Sixty times a year a glass syringe has to be clamped into a new pump, with its plunger already in place, and this part holds it down. Measured from the syringe's axis at the body's top face, the glass flange is 30 mm across and level with that face, and M3 nuts wait in the body on a pattern of 46 x 36 mm. The plunger's rod is 8 mm thick and carries a 24 mm head whose underside comes down to 13 mm above the face; a carriage that comes down to 5 mm above the face passes 26 mm behind the axis. When the pump draws against a blocked line, the syringe lifts with about 27 N.

A closed ring would have to go over the plunger's 24 mm head, and its hole would then leave only 3 mm of the glass flange to press on. So the plate has a slot 12 mm wide, open to the rear, and slides in from the front round the 8 mm rod. It covers the flange on both sides and in front.

It is 60 x 50 mm. The rear edge ends 25 mm behind the axis, 1 mm short of the carriage. At 7 mm thick it passes under the plunger's head with 6 mm to spare. The screw heads are sunk 3 mm, flush with the top, and 4 mm of resin remains under them. Four M3 screws share 27 N and the squeeze of whatever cushions the glass, so printed resin is ample.

I print it upside down, which keeps support marks off the face that presses on glass. The front corners are rounded to 6 mm.

The model, in build123d:

```python
"""Top plate. The origin lies on the syringe's axis."""

from build123d import *

CUT = Mode.SUBTRACT
CLEAR = {3: 3.4, 4: 4.5, 5: 5.5, 6: 6.6}
BODY_W = 60
BODY_R = 6
PLATE_D, PLATE_T, PLATE_SLOT, PLATE_SEAT, PLATE_HOLES = 50, 7, 12, 4, (46, 36)

with BuildPart() as plate:
    with BuildSketch() as outline:
        Rectangle(BODY_W, PLATE_D)
        fillet(outline.vertices().group_by(Axis.Y)[0], BODY_R)
        with Locations((0, PLATE_D / 2)):
            SlotCenterToCenter(PLATE_D, PLATE_SLOT, rotation=90, mode=CUT)
    extrude(amount=PLATE_T)
    with Locations((0, 0, PLATE_T)), GridLocations(*PLATE_HOLES, 2, 2):
        CounterBoreHole(CLEAR[3] / 2, 3, PLATE_T - PLATE_SEAT)

result = plate.part
```
